In the middle of a three-stage conveyor gearbox, this wheel takes up to 100 Nm, in both directions and at up to 153 rpm, from a 19-tooth pinion of module 1.25 with a 15 degree left-hand helix, whose axis is 55.65 mm away. It is pressed onto a 20 mm shaft, 20.75 mm long between a shoulder and the inner ring of a bearing, with 0.025 mm of interference over the 15.75 mm next to the shoulder and a loose lead on the rest, and with a round-ended 6 x 6 x 18 mm key that stands 2.5 mm out; from the shoulder, the pinion's teeth run from -2 to 13 mm, and there a 68.3 mm wheel begins on the pinion's shaft. It runs in oil, and 5,000 are built each year without grinding of the tooth flanks.

The centre distance fixes the tooth count: 2 x 55.65 x cos 15 / 1.25 = 86 teeth in the pair, so the wheel has 67, with a right-hand helix. It is hobbed in 16MnCr5 and carburised, which gives hard flanks on a tough core.

The rim is 12 mm wide and stops 1 mm short of the neighbouring wheel. That is too short for the 18 mm key, so a hub goes on for another 8.75 mm and meets the bearing's inner ring. At 40 mm diameter the hub passes the neighbouring wheel's teeth with 1.5 mm to spare and still has about 7 mm of steel over the keyway.

The key is the weak spot. Only 12 mm of it is straight, so 100 Nm / 10 mm over 12 x 2.5 mm gives 333 MPa, before the press fit takes its share.

The model, in CadQuery:

```python
"""Second wheel."""

import math
import cadquery as cq

BREAK = 0.5  # chamfer on turned edges


def polar(radius, angle):
    return radius * math.cos(math.radians(angle)), radius * math.sin(math.radians(angle))


KEY_SEAT, KEY_WIDTH, KEY_IN_HUB = 20, 6, 2.8  # DIN 6885
HELIX, PRESSURE_ANGLE, BACKLASH = 15, 20, 0.08  # backlash of each gear
MODULE, TEETH, SHIFT, HAND, WIDTH = 1.25, 67, 0, 1, 12
HUB_D, HUB_FRONT, HUB_REAR = 40, 0, 8.75  # how far it stands out of the toothed rim


def pitch_radius():
    return MODULE * TEETH / math.cos(math.radians(HELIX)) / 2


def tip_radius():
    return pitch_radius() + MODULE * (1 + SHIFT)


def twist():
    """Degrees that the teeth turn in a millimetre of width."""
    return HAND * math.degrees(math.tan(math.radians(HELIX)) / pitch_radius())


def teeth():
    """The helical involute rim as a full disc, with a tooth on +X at z = 0."""
    radius, tip = pitch_radius(), tip_radius()
    pressure = math.atan(math.tan(math.radians(PRESSURE_ANGLE)) / math.cos(math.radians(HELIX)))
    base, root, step = radius * math.cos(pressure), tip - 2.25 * MODULE, 360 / TEETH
    at_pitch = (math.pi / 2 + 2 * SHIFT * math.tan(math.radians(PRESSURE_ANGLE))) / TEETH - BACKLASH / radius / 2
    flank = []
    for share in (0, 0.15, 0.4, 0.7, 1):
        r = max(base, root) + share * (tip - max(base, root))
        roll = math.acos(base / r)
        flank.append((r if share else root, math.degrees(at_pitch + math.tan(pressure) - pressure - math.tan(roll) + roll)))
    section = cq.Workplane("XY").moveTo(*polar(root, -flank[0][1]))
    for k in range(TEETH):
        rising = [polar(r, k * step - half) for r, half in flank]
        falling = [polar(r, k * step + half) for r, half in reversed(flank)]
        section = (
            section.spline(rising[1:], includeCurrent=True)
            .lineTo(*falling[0])
            .spline(falling[1:], includeCurrent=True)
            .lineTo(*polar(root, (k + 1) * step - flank[0][1]))
        )
    return section.close().twistExtrude(WIDTH, twist() * WIDTH)


length = HUB_FRONT + WIDTH + HUB_REAR
front = cq.Workplane("XY", origin=(0, 0, -HUB_FRONT))

bore = front.circle(KEY_SEAT / 2).extrude(length).union(
    front.box(KEY_SEAT / 2 + KEY_IN_HUB, KEY_WIDTH, length, centered=(False, True, False))
)
body = teeth().union(front.circle(HUB_D / 2).extrude(length)).cut(bore)
for z, direction in ((-HUB_FRONT, 1), (WIDTH + HUB_REAR, -1)):
    cone = cq.Solid.makeCone(
        KEY_SEAT / 2 + BREAK, KEY_SEAT / 2 - BREAK, 2 * BREAK, cq.Vector(0, 0, z), cq.Vector(0, 0, direction)
    )
    body = body.cut(cq.Workplane(obj=cone))

result = body
```
